Four round openings in the aluminium arms of a small camera gimbal must be closed after the leads have been threaded through. Each opening has a seat 18.6 mm across (JS7, which is ±0.01) and 0.8 mm deep, on a narrow ledge round a 17.5 mm room. In three of these rooms lie M2 screw heads and 1 mm coaxial leads, which need as much height as they can get. The fourth holds a small ball bearing and the end of its pin, which stops 0.6 mm below the seat. The camera swings close past one of them, so no more than 1.2 mm may stand out. Splashes and dust must stay outside. There is no load but a finger's push, and the caps are seldom removed. At 50 gimbals a year we need 200.

Screws would need threads in a ledge half a millimetre wide, so the cap is glued in. That suits an opening that is seldom used and seals it as well.

I turn it from aluminium 6061 and anodise it like the arms around it. At 18.5 mm it has 0.1 mm of play in its seat, enough for a film of glue while it still looks centred. I turn that diameter to js7, ±0.01 mm like the seat's, because a general tolerance of ±0.1 on each could use up the play. A small chamfer on the lower edge helps it in.

The rim is 1.4 mm thick. Underneath, a hollow 15 mm wide and 1 mm deep gives its height to the screw heads and leads. To keep metal above the hollow, the middle is raised by 0.4 mm over a 16 mm circle, which leaves a web of 0.8 mm. That stands a finger's push. In all, the cap stands 1 mm out of the arm, inside the 1.2 that the camera allows.

CAD program (CadQuery, mm):

```python
"""Motor cap. A ring round a raised middle. It is glued in, hollow side down, once the leads are threaded."""

import cadquery as cq

CAP_D = 18.5
CAP_T = 1.4
CAP_BOSS = (16, 0.4)
CAP_HOLLOW = (15, 1)
LEAD_IN = 0.3

cap = (
    cq.Workplane("XY")
    .circle(CAP_D / 2)
    .extrude(CAP_T)
    .faces("<Z")
    .edges()
    .chamfer(LEAD_IN)
)
boss = cq.Workplane("XY").workplane(offset=CAP_T).circle(CAP_BOSS[0] / 2).extrude(CAP_BOSS[1])
hollow = cq.Workplane("XY").circle(CAP_HOLLOW[0] / 2).extrude(CAP_HOLLOW[1])

result = cap.union(boss).cut(hollow)
```
